- The clear window of a salad spinner's lid: it carries the drive unit at its centre and sits on the bowl.
- Datum: spin axis, and the bowl's flat top edge as height 0.
- Bowl: inner wall at 130.8 mm radius at 0, narrowing to 129.6 mm at −10. At two hand grips the flat edge ends at 133 mm and steps down 4 mm to the grip's top, over which fingers reach in from outside.
- Drive unit: a housing rim, 79 to 81 mm radius, bears from below at +1.5. A cover clamps from above and is made to suit the thickness.
- Four radial ribs of the cover, 1.5 mm thick, stand from 71 to 78.2 mm radius at 70°, 160°, 250° and 340°. They must locate the disc.
- Turning plate, hung from the drive unit: 125 mm radius, top at −2; play lifts its edge 2.4 mm.
- A hand presses the cover down with 60 N.
- Wet, food side. 100,000 a year.

Sixty newtons land near the hole and are carried at the bowl's edge, so the disc wants to dish and let the drive unit sink. It is 3 mm thick, and a ring 10 mm deep runs round its outside. The ring stiffens it and also centres it in the bowl, with 0.6 to 0.8 mm of play a side. The disc's underside stays 3.5 mm above the plate, more than the 2.4 mm by which play lifts the plate's edge.

The flange lies on the bowl and runs out to 135.5 mm radius. At the grips it overhangs the edge by about 2.5 mm, so fingers can lift it.

Four forks reach 4 mm into the 79 mm radius hole. Their 1.8 mm slots straddle the cover's ribs, which centre the disc and stop it from turning.

SAN is clear and stiff. It is moulded in a polished two-plate mould through four gates near the hole, where the cover hides them.

The model, in FreeCAD:

```python
"""Lid disc. The deep ring that centres it in the bowl also keeps it from dishing under the hand.

Z counts from the table under the bowl: the bowl's flat top edge, the brief's height 0, is at Z = 136.
"""

import math

import FreeCAD as App
import Part
from FreeCAD import Vector

PLAY = 0.15
RIM_TOP = 136
LID_R, LID_HOLE, LID_T, LID_Z, FLANGE_T, LID_RING = 135.5, 79, 3, 137.5, 2.5, 130
LID_RING_H, FORK_L, FORK_W = 10, 4, 7
RIB_T = 1.5
SCREWS = 4
SCREW_AT = 71
SCREW_ANGLE = 70

AXIS = Vector(0, 0, 1)


def outline(*corners):
    points = [Vector(corner[0], 0, corner[1]) for corner in corners]
    edges = []
    last = points[-1]
    for i, (x, z, *blend) in enumerate(corners):
        start = end = points[i]
        if blend:
            radius = blend[0]
            before = (points[i - 1] - points[i]).normalize()
            after = (points[i + 1] - points[i]).normalize()
            half = before.getAngle(after) / 2
            start = points[i] + before * (radius / math.tan(half))
            end = points[i] + after * (radius / math.tan(half))
            middle = points[i] + (before + after).normalize() * (radius / math.sin(half) - radius)
        edges.append(Part.LineSegment(last, start).toShape())
        if blend:
            edges.append(Part.Arc(start, middle, end).toShape())
        last = end
    return Part.Face(Part.Wire(edges))


def turned(*corners):
    return outline(*corners).revolve(Vector(0, 0, 0), AXIS, 360)


def around(shape):
    return [shape.rotated(Vector(0, 0, 0), AXIS, SCREW_ANGLE + i * 360 / SCREWS) for i in range(SCREWS)]


def upright(edge):
    return edge.BoundBox.ZLength > LID_T / 2


def fork_corner(edge):
    spot = edge.CenterOfMass
    return math.hypot(spot.x, spot.y) > LID_HOLE - 0.1


top, flange, foot = LID_Z + LID_T, RIM_TOP + FLANGE_T, RIM_TOP - LID_RING_H

# forks key it to the cover's ribs
fork = Part.makeBox(2 * FORK_L, FORK_W, LID_T, Vector(LID_HOLE - FORK_L, -FORK_W / 2, LID_Z))
fork = fork.makeFillet(1, [edge for edge in fork.Edges if upright(edge)])

slot_r = RIB_T / 2 + PLAY
slot_end = LID_HOLE - slot_r
slot_sides = Part.makePolygon([
    Vector(slot_end, slot_r, LID_Z),
    Vector(SCREW_AT, slot_r, LID_Z),
    Vector(SCREW_AT, -slot_r, LID_Z),
    Vector(slot_end, -slot_r, LID_Z),
])
slot_cap = Part.Arc(
    Vector(slot_end, -slot_r, LID_Z), Vector(LID_HOLE, 0, LID_Z), Vector(slot_end, slot_r, LID_Z)
).toShape()
slot = Part.Face(Part.Wire(slot_sides.Edges + [slot_cap])).extrude(Vector(0, 0, LID_T))

# the cylinder's seam is turned into a fork, which cuts it away
hole = Part.makeCylinder(LID_HOLE, LID_T, Vector(0, 0, LID_Z)).rotated(Vector(0, 0, 0), AXIS, SCREW_ANGLE)
hole = hole.cut(around(fork))
hole = hole.makeFillet(2, [edge for edge in hole.Edges if upright(edge) and fork_corner(edge)])
hole = hole.multiFuse(around(slot))

lid = turned(
    (0, LID_Z), (LID_RING - 2.7, LID_Z, 1), (LID_RING - 2.5, foot, 0.5), (LID_RING - 1, foot, 0.5), (LID_RING, RIM_TOP),
    (LID_R, RIM_TOP), (LID_R, flange, 1), (LID_RING, flange, 0.8), (LID_RING - 1, top, 1.5), (0, top),
).cut(hole)

result = lid.removeSplitter()
Part.show(result)
```
